Large wheel of the first stage in a servo gearbox. Its underside is z = 0, and its axis is the origin.

- Driven by a hardened pinion 15 mm away: 11 teeth, module 0.3, 20 degrees, shift +0.4, covering z = -1.5 to 1.5. Reduction 8.09:1.
- Carries a smaller pinion on the same axis and must turn it without slip. That pinion has 15 teeth, module 0.4, shift +0.5, turned down to 6.6 across from z = 0 to 1.1 and full size above. It is fitted from above, and its foot is soft.
- Passes through slots in two fixed posts: z = -0.2 to 1.3, ending 13.78 from the axis. Another gear turns just above z = 1.3.
- 0.44 N m at stall; 3,200 rpm; grease.
- Yearly need: 1,500.

The ratio fixes 89 teeth, and a shift of -0.4 keeps the 15 mm distance. The tip comes to 27.06 across, 0.25 short of the slots' ends. I make the wheel 1.1 thick, which leaves 0.2 below and 0.2 above.

A disc this thin has little length for a plain press fit, so the hub is keyed. The hole is broached as a 15-tooth serration that reaches 0.4 into the pinion's stub teeth. It presses by 0.02 on their tips only; the flanks carry the torque. A 0.3 chamfer on the upper face leads the pinion in.

The steel is 16MnCr5, hobbed and case-hardened, then ground flat, because a warped disc would touch the slots. I black it afterwards. The tooth edges are broken by only 0.1, so most of the 1.1 face stays in mesh.

CAD program (build123d, mm):

```python
"""Gear 1 wheel."""

import math
from build123d import *

BREAK, LEAD_IN = 0.2, 0.3
WHEEL_1 = (0.3, 89, -0.4)
PINION_1 = (0.4, 15, 0.5)
PRESSURE_ANGLE, BACKLASH = 20, 0.02  # backlash of each gear
PRESS = 0.02
WHEEL_1_T = 1.1
STUB_1_D = 6.6
STUB_GRIP = 0.4  # a wheel's serration reaches so far into the stub teeth


def tip_d(gear):
    module, teeth, shift = gear
    return module * (teeth + 2 + 2 * shift)


def root_d(gear):
    module, teeth, shift = gear
    return module * (teeth - 2.5 + 2 * shift)


def polar(r, degrees):
    return r * math.cos(math.radians(degrees)), r * math.sin(math.radians(degrees))


def half_tooth(gear, r, thinner=BACKLASH):
    """Half the angle that an involute tooth takes up at radius r."""
    module, teeth, shift = gear
    a, pitch_d = math.radians(PRESSURE_ANGLE), module * teeth
    thick = module * (math.pi / 2 + 2 * shift * math.tan(a)) - thinner
    b = math.acos(min(1, pitch_d / 2 * math.cos(a) / r))
    return math.degrees(thick / pitch_d + (math.tan(a) - a) - (math.tan(b) - b))


def toothed(gear, inner_d=None, outer_d=None, thinner=BACKLASH):
    """A gear's outline between two diameters, with a tooth on +x."""
    low, high = (inner_d or root_d(gear)) / 2, (outer_d or tip_d(gear)) / 2
    flank = [(r, half_tooth(gear, r, thinner)) for r in (low, (low + high) / 2, high)]
    step = 360 / gear[1]
    with BuildSketch() as outline:
        with BuildLine():
            for k in range(gear[1]):
                rising = [polar(r, k * step - a) for r, a in flank]
                falling = [polar(r, k * step + a) for r, a in reversed(flank)]
                ThreePointArc(*rising)
                ThreePointArc(rising[-1], polar(high, k * step), falling[0])
                ThreePointArc(*falling)
                ThreePointArc(falling[-1], polar(low, (k + 0.5) * step), polar(low, (k + 1) * step - flank[0][1]))
        make_face()
    return outline.sketch


def serration(pinion, stub_d):
    """The broached hole of a wheel: it keys into the pinion's stub teeth and presses on their tips only."""
    return toothed(pinion, stub_d - 2 * STUB_GRIP, stub_d - PRESS)


def half_section(*corners):
    """Half the section of a round piece, from (diameter, z) corners."""
    with BuildSketch(Plane.XZ) as section:
        Polygon(*[(d / 2, z) for d, z in corners], align=None)
    return section.sketch


def lead_in(d, z, way, size=LEAD_IN):
    """The chamfer at the mouth of a bore that runs from z; way is 1 upward and -1 downward."""
    return revolve(half_section((0, z), (d + 2 * size, z), (d, z + way * size), (0, z + way * size)), Axis.Z, mode=Mode.PRIVATE)


def gear_blank(*corners, gear):
    """A turned blank from (diameter, z) corners, with its teeth cut."""
    with BuildPart() as blank:
        revolve(half_section(*corners), Axis.Z)
        extrude(toothed(gear), amount=max(z for _, z in corners), mode=Mode.INTERSECT)
    return blank.part


def rim(d, low, high, edge=BREAK):
    """Corners of a round rim from low to high, chamfered at both ends."""
    return [(d - 2 * edge, low), (d, low + edge), (d, high - edge), (d - 2 * edge, high)]


with BuildPart() as wheel:
    add(gear_blank((0, 0), *rim(tip_d(WHEEL_1), 0, WHEEL_1_T, BREAK / 2), (0, WHEEL_1_T), gear=WHEEL_1))
    extrude(serration(PINION_1, STUB_1_D), amount=WHEEL_1_T, mode=Mode.SUBTRACT)
    add(lead_in(STUB_1_D - 2 * STUB_GRIP, WHEEL_1_T, -1), mode=Mode.SUBTRACT)

result = wheel.part
```
